- Keeps grease away from the cables and purge air that pass through the middle of a robot's joint.
- Datum: the reducer's output face, with four M4 threads on an 82 mm circle. Room for anything on that face: 98 mm in diameter.
- Behind the face the tube passes through a bore of 65.04 mm, where grease must be stopped.
- A lip seal for a 65 mm shaft touches it 120 to 122 mm behind the face. The housing there ends at 130 mm and turns round the tube at up to 18 rpm.
- Between the two, a gear with a 68 mm bore turns round it at 600 rpm.
- A plastic liner, 57.1 mm in outside diameter and made to the tube's length, is pressed in.
- 600 a year.

Two diameters are settled from outside: 65 mm for bore and lip seal, and 57 mm for the liner's press fit. That leaves a 4 mm wall, stiff enough to stay clear of the gear, which turns only 1.5 mm away.

I turn it from C45 hollow bar and grind the track where the lip runs. The flange sets the bar's outside diameter, so about four fifths of the bar becomes chips, nearly 4 kg a tube. That is the price of a flange in one piece, without a weld in a steel that welds badly.

The tube reaches 127 mm behind the output face. It passes the lip by 5 mm and stops 3 mm inside the housing's end. An outer chamfer there, 2 mm deep and 3.5 mm long, leads it through the seal during assembly. The tube comes from the grease side, against the lip, and a 65 mm shaft needs an end of about 61 mm at 30° or less. A 1 mm chamfer at 45° would leave 63 mm, and the lip could fold or be cut; this one gives 61 mm at just under 30°. Its edge to the track is rounded to a 1 mm radius, and the rounding ends 1.2 mm short of the lip's place.

At the other end a flange 95 mm in diameter and 4 mm thick takes the four M4 screws and fits its 98 mm space. Just behind it, a groove 2.1 mm wide and 1.2 mm deep holds an O-ring of 1.5 mm cord. The bore squeezes the cord by nearly a fifth, which closes the still joint; 2.8 mm of wall remains under the groove.

The part in CadQuery (millimetres):

```python
"""Main cable tube. The reducer's output face lies at z = 68; the flange stands on it toward +z, and the tube runs back to z = -59."""

import cadquery as cq

CLEAR = {3: 3.4, 4: 4.5, 5: 5.5, 6: 6.6, 8: 9, 10: 11, 12: 13.5}
LEAD = 0.5
TUBE_RING = dict(width=2.1, depth=1.2, under=8)
BIG = dict(face=68, tube=65, tube_bore=57, tube_flange=95, tube_circle=82, back=62)
TUBE_FLANGE = 4
TUBE_SHORT = 3
SEAL_NOSE = dict(depth=2, length=3.5, blend=1)  # chamfer that leads the tube's end through the lip seal, and the radius of its edge to the track


def groove(wall, floor, middle, width):
    """Four corners of a turned profile, upward."""
    return [(wall, middle - width / 2), (floor, middle - width / 2), (floor, middle + width / 2), (wall, middle + width / 2)]


def cable_tube_profile(size):
    bore, skin, end, top = size["tube_bore"] / 2, size["tube"] / 2, TUBE_SHORT - size["back"], size["face"] + TUBE_FLANGE
    return [
        (bore, end),
        (skin - SEAL_NOSE["depth"], end),
        (skin, end + SEAL_NOSE["length"]),
        *groove(skin, skin - TUBE_RING["depth"], size["face"] - TUBE_RING["under"], TUBE_RING["width"]),
        (skin, size["face"]),
        (size["tube_flange"] / 2, size["face"]),
        (size["tube_flange"] / 2, top),
        (bore, top),
    ]


size = BIG
track = TUBE_SHORT - size["back"] + SEAL_NOSE["length"]  # the lip slides over this edge

result = (
    cq.Workplane("XZ")
    .polyline(cable_tube_profile(size))
    .close()
    .revolve(360, (0, 0, 0), (0, 1, 0))
    .faces(">Z").edges().chamfer(LEAD)
    .faces("<Z").edges(cq.selectors.RadiusNthSelector(0)).chamfer(1)
    .edges().filter(lambda edge: abs(edge.Center().z - track) < 0.01).fillet(SEAL_NOSE["blend"])
    .faces(">Z").workplane(origin=(0, 0, 0))
    .polarArray(size["tube_circle"] / 2, 45, 360, 4)
    .hole(CLEAR[4], TUBE_FLANGE)
)
```
